Cover for the power terminals inside a fighting robot, where loose metal could short 42 V. One a year.

- Datum: centre of the terminal plate, 168 by 116 mm; x runs along it.
- Under the cover: bus bars 92 mm long at y = ±14, a main fuse at y = 43 and a small fuse at y = −43. The tallest stands 20 mm.
- Keep clear of 20 mm washers at (±72, 0).
- Pilot holes for 3.5 mm screws: (65, −52) and (−65, 52).
- 5 mm leads leave both ends at y = ±14.
- 6 mm leads leave the +x end as a pair about y = 39, and the −x end at 43 and −36. Their tops are 15.9 mm up.
- Two 1.5 mm wires leave the −y side at x = 0 and 12.
- Height available: 25 mm.

Nine openings at odd places, thin walls and one piece a year point to printing. PA12 insulates and is tough enough for the shocks.

The hood is a box of 118 by 114 by 23 mm with 2 mm walls. Inside it is 21 mm high, 1 mm over the tallest fuse. Its length leaves 3 mm to the plate's washers.

Every lead gets a gate that is open at the bottom, so the hood drops over finished wiring and nothing is threaded through. The gates are 17 mm high, just above the thickest lead. They are 8 mm wide for the 5 mm leads, 9 for single 6 mm leads and 17 for the pair. The thin wires have 4 mm.

With nothing under the leads, the seven wide gates stay open there, 8 to 10 mm high and up to 17 mm wide. One of the hood's own 3.5 x 13 screws, 16 mm long with its 6.5 mm head, can then pass and bridge the 13 mm between the bars. So can an M8 washer, 16 mm across and 1.6 mm thick, which passes on edge beside a thin wire in its 4 by 17 mm gate. Each of the nine gates therefore gets a block of self-adhesive closed-cell foam, stuck to the plate under its leads or wire before the hood goes on. It is 10 mm high, as wide as the gate and 8 mm long, and reaches right through the wall. Over it 7 mm of the gate is left, partly taken up by the lead or wire: too little for the screw's head, or for the washer on edge. Nor does the washer pass flat through the 17 mm gate, where the higher lead leaves 1.1 mm above it. The plate is HDPE, on which common adhesive does not hold, so the foam's is one made for polyethylene.

Two ears at opposite corners, 4 mm thick, take the screws. Two are enough for a cover that carries nothing, and they keep clear of the leads.

CAD program (CadQuery, mm):

```python
"""Terminal hood. Shuts in the bars, both fuses and every live screw."""

import math
import cadquery as cq

MINUS_V, PLUS_V, FUSE_V = -14, 14, 43
BARS_V = (MINUS_V, PLUS_V)
EAR_T = 4
HOOD, HOOD_WALL, HOOD_SCREW, HOOD_GATE_H = (118, 114, 23), 2, (65, 52), 17
HOOD_GATES = [(x, v, 8) for x in (1, -1) for v in BARS_V] + [(1, 39, 17), (-1, FUSE_V, 9), (-1, -36, 9)]  # for the leads: end, place, width
HOOD_WIRE_GATES = (0, 12)  # in these and the leads' gates, foam on the plate fills the lowest 10 mm
HOOD_HOLES = [(s * HOOD_SCREW[0], -s * HOOD_SCREW[1]) for s in (1, -1)]
BAR_HOLE = 4

length, width, height = HOOD
hood = (
    cq.Workplane("XY")
    .box(length, width, height, centered=(True, True, False))
    .edges("|Z")
    .fillet(2 * HOOD_WALL)
    .faces(">Z")
    .edges()
    .fillet(HOOD_WALL)
)

ears = (
    cq.Workplane("XY")
    .pushPoints([(x - math.copysign(3, x), y) for x, y in HOOD_HOLES])
    .rect(16, 10)
    .extrude(EAR_T)
    .edges("|Z")
    .fillet(2)
)
holes = cq.Workplane("XY").pushPoints(HOOD_HOLES).circle(BAR_HOLE / 2).extrude(EAR_T)

cavity = (
    cq.Workplane("XY")
    .rect(length - 2 * HOOD_WALL, width - 2 * HOOD_WALL)
    .extrude(height - HOOD_WALL)
    .edges("|Z")
    .fillet(HOOD_WALL)
)

gates = cq.Workplane("XY")
for end, v, gate in HOOD_GATES:
    gates = gates.moveTo(end * length / 2, v).rect(3 * HOOD_WALL, gate)
gates = (
    gates.pushPoints([(x, -width / 2) for x in HOOD_WIRE_GATES])
    .rect(4, 3 * HOOD_WALL)
    .extrude(HOOD_GATE_H)
)

result = hood.union(ears.cut(holes)).cut(cavity).cut(gates)
```
